The upper arm ends in a steel tube housing, 254 mm inside, and you're designing the floor that carries the elbow's reducer in it. Datum: the reducer's axis and the plane its flange sits on, which is 20 mm above the housing's lower end.

The reducer has a 222 mm flange, a 190 mm spigot that passes down through the floor, and sixteen M8 screws on a 206 mm circle, the first at 11.25°. They reach 18 mm below the seat. The forearm tilts the reducer with up to 2,030 N m and turns it with 1,000. A stop block on the floor's underside takes 15 kN at 112 mm radius in a crash. The housing is open at the top, and cleaning water mustn't stand in it. 120 a year.

Welding pulls a housing out of true, so this ring must be machined after it's in place. It starts as a laser-cut mild steel ring, turned to 253.8 mm to slip into the tube.

It is 21 mm thick. After welding, a 225 mm seat is milled 1 mm deep, which leaves 20 mm under the flange, and the bore is finished to 190.04 mm for the spigot in the same setting. The rim that stays round the seat shows how much was removed.

Tilting puts 4 × 2,030 / (16 × 0.206) = 2.5 kN on the most loaded screw, which is modest for M8. The threads go right through, so all 18 mm of screw engage. Between thread and bore 4 mm of steel remains.

Four 7 mm holes on a 228 mm circle drain the housing. They open partly on the rim and cut right across the groove between the reducer's flange and the rim, 1.5 mm wide and 1 mm deep. On a 238 mm circle they would start 3 mm outside the seat and drain only the rim, and water would stand in the groove.

The part in FreeCAD (millimetres):

```python
"""Elbow floor."""

import math

import FreeCAD as App
import Part
from FreeCAD import Vector


def sin(degrees):
    return math.sin(math.radians(degrees))


def cos(degrees):
    return math.cos(math.radians(degrees))


def circle(d, count, first=0):
    """Spots on a bolt circle."""
    return [(d / 2 * cos(first + 360 * k / count), d / 2 * sin(first + 360 * k / count)) for k in range(count)]


ELBOW_D = 270
PIPE_T = 8
PLATE_T = 20
ELBOW_REDUCER = (222, 0, 20, 190, 190, 160, -46)
ELBOW_CASE_HOLES = circle(206, 16, 11.25)
SKIM = 1
ELBOW_SKIM_D = 225
DRAIN_D = 7
ELBOW_DRAINS = circle(228, 4, 45)  # across the groove between the reducer's flange and the rim


def drills(spots, level, d, depth):
    return [Part.makeCylinder(d / 2, depth, Vector(x, y, level - depth)) for x, y in spots]


def chamfered(corners):
    """The points of a profile whose corners are (r, z) or (r, z, chamfer)."""
    points = []
    for k, (r, z, *size) in enumerate(corners):
        for other in (corners[k - 1], corners[(k + 1) % len(corners)]) if size else ():
            share = size[0] / math.dist((r, z), other[:2])
            points.append((r + (other[0] - r) * share, z + (other[1] - z) * share))
        points += [] if size else [(r, z)]
    return points


def half_section(corners):
    points = [Vector(r, 0, z) for r, z in chamfered(corners)]
    return Part.Face(Part.makePolygon(points + points[:1]))


def floor_profile(bore, d, seat_d, seat, rim, back):
    """A plate that is welded into a housing of the diameter d: the levels of the reducer's seat, of the rim round it and of its back."""
    r = d / 2 - PIPE_T - 0.1
    return [(bore / 2, seat, 1), (seat_d / 2, seat), (seat_d / 2, rim), (r, rim, 1), (r, back, 1), (bore / 2, back, 1)]


ELBOW_FLOOR = (ELBOW_REDUCER[3] + 0.04, ELBOW_D, ELBOW_SKIM_D, 0, SKIM, -PLATE_T)

# the section starts at a drain, so that no seam is left on the step between seat and rim
section = half_section(floor_profile(*ELBOW_FLOOR)).rotated(Vector(0, 0, 0), Vector(0, 0, 1), 45)
plate = section.revolve(Vector(0, 0, 0), Vector(0, 0, 1), 360)
plate = plate.cut(drills(ELBOW_CASE_HOLES, 0, 8, PLATE_T))
plate = plate.cut(drills(ELBOW_DRAINS, SKIM, DRAIN_D, PLATE_T + SKIM))

result = plate
Part.show(result)
```
